One of two side walls of a band-sealing head. From the camshaft's axis, as (rearward, up) in mm, it holds: a 35 × 10 mm ball bearing with 780 N at (0, 0); a 10 mm pivot shaft (0, −55); 5 mm rod ends (±66, 4); 8 mm sensors (−29, 0) and (−20.5, 20.5); a bar guide on M5 screws (16, 64) and (16, 84); and an anvil rail on M5 screws (26, 111) and (76, 111) with 5 mm dowels (36, 111) and (66, 111). The anvil lifts that rail with 780 N at 0 rearward. The deck is at −69, with M6 screws at ±60. A band track crosses from −23 to 15, above height 96. Fences sit at height 124 on M4 screws at ±31 and ±41, the front one reaching −53. A loaded lid must land at 128. The head should be light; 1,500 a year.

Every interface is a hole or an edge in one plane, so the wall is a plate: 6061-T6, 12 mm thick, for low weight. The outline is laser cut. Bearing seat, pivot and dowel holes are then bored or reamed, because a cut edge doesn't hold a fit.

The thickness comes from the bearing: a 10 mm deep seat from outside, and a 2 mm lip behind it.

The highest local load is at the front dowel. The anvil's lift gives 780 × 66 / 30 = 1,716 N there, or 1,716 / (5 × 12) = 29 MPa on the hole, which aluminium bears easily.

The top edge follows what crosses it. It drops to 94 mm between −26 and 16 for the band track, stands at 124 mm under the fences, and keeps a narrow horn at 128 mm in front of them for the lid. M6 threads in the lower edge are 15 mm deep.

CAD program (FreeCAD, mm):

```python
"""Right cheek."""

import FreeCAD as App
import Part
from FreeCAD import Vector
from math import cos, radians, sin


def polar(r, angle):
    return r * cos(radians(angle)), r * sin(radians(angle))


BODY_Z = 505
RAIL_T = 3
PLATE_T = 3
DECK_Z = BODY_Z + RAIL_T + PLATE_T
CAM_Z = 580
ANVIL_Z = 120
PIVOT_Z = -55
CHEEK_T = 12
CHEEK_STEP = 16
CHEEK_TOP = ANVIL_Z + 4
HORN = (-66, -26)
LAND_Z = ANVIL_Z + 8  # a loaded lid settles on the horn and the anvil rail, 2 above the anvil, which is 6 thick with its underside at ANVIL_Z
SEAT = 34.98
BLOCK_Z = 54
BLOCK_H = 40
UNDERSIZE = 0.02  # of a dowel's reamed hole
ARM_TAIL = (66, 14)
SPRING_WIRE = 1.3
SPRING_L = 50
NECK = 2.8
ROD_NECK = 4.4
EYE, ROD_EYE = [(neck + SPRING_WIRE) / 2 + 0.05 for neck in (NECK, ROD_NECK)]
SPRING_ROD_Z = PIVOT_Z + ARM_TAIL[1] + SPRING_L - EYE - ROD_EYE
BLOCK_SCREWS = [(16, BLOCK_Z + 10), (16, BLOCK_Z + 30)]
GUIDE_SCREWS = [(y, ANVIL_Z - 9) for y in (26, 76)]
GUIDE_DOWELS = [(y, ANVIL_Z - 9) for y in (36, 66)]
FOOT_Y = 60
SENSOR_R = 29
SENSOR_ANGLES = (135, 180)
FENCE_TAIL = 50
FENCE_SCREWS = (31, 41)
TRACK_TRAVEL = (-3, 6)
PITCH = {2: 0.4, 3: 0.5, 4: 0.7, 5: 0.8, 6: 1, 8: 1.25, 12: 1.75, 16: 2}


def drill(body, face, d, points, depth=None):
    """Holes into a face whose z points out of the piece."""
    depth = depth or body.BoundBox.DiagonalLength
    inward = face.Rotation.multVec(Vector(0, 0, -1))
    return body.cut([Part.makeCylinder(d / 2, depth, face.multVec(Vector(x, y, 0)), inward) for x, y in points])


def tap(body, face, d, points, depth):
    """Blind threads, with the tap drill three pitches deeper."""
    body = drill(body, face, d, points, depth)
    return drill(body, face, d - PITCH[d], points, depth + 3 * PITCH[d])


floor, shoulder = DECK_Z - CAM_Z, BLOCK_Z + BLOCK_H
outside = App.Placement(Vector(0, 0, CHEEK_T / 2), App.Rotation())
underside = App.Placement(Vector(0, floor, 0), App.Rotation(Vector(1, 0, 0), 90))
top = App.Placement(Vector(0, CHEEK_TOP, 0), App.Rotation(Vector(1, 0, 0), -90))

outline = [
    (-78, floor), (86, floor), (86, CHEEK_TOP), (CHEEK_STEP, CHEEK_TOP), (CHEEK_STEP, shoulder), (HORN[1], shoulder),
    (HORN[1], LAND_Z), (HORN[0], LAND_Z), (-78, 36),
]
profile = Part.makePolygon([Vector(x, y, -CHEEK_T / 2) for x, y in outline + outline[:1]])
cheek = Part.Face(profile).extrude(Vector(0, 0, CHEEK_T))
cheek = cheek.makeFillet(2, [e for e in cheek.Edges if e.BoundBox.ZLength > 1 and e.CenterOfMass.y > floor + 1])

cheek = drill(cheek, outside, 30, [(0, 0)])
cheek = drill(cheek, outside, 10, [(0, PIVOT_Z)])
cheek = drill(cheek, outside, 5.2, [(y * ARM_TAIL[0], SPRING_ROD_Z) for y in (-1, 1)])
cheek = drill(cheek, outside, 5 - UNDERSIZE, GUIDE_DOWELS)
cheek = drill(cheek, outside, 5.5, BLOCK_SCREWS + GUIDE_SCREWS)
cheek = drill(cheek, outside, 8, [polar(SENSOR_R, a) for a in SENSOR_ANGLES])

# seat of the front fence
cheek = cheek.cut(Part.makeBox(40, 10, 2 * CHEEK_T, Vector(TRACK_TRAVEL[0] - FENCE_TAIL - 1, CHEEK_TOP, -CHEEK_T)))

cheek = drill(cheek, outside, SEAT, [(0, 0)], 10)
cheek = tap(cheek, underside, 6, [(-FOOT_Y, 0), (FOOT_Y, 0)], 15)
cheek = tap(cheek, top, 4, [(s * y, 0) for s in (-1, 1) for y in FENCE_SCREWS], 8)

result = cheek.removeSplitter()
Part.show(result)
```
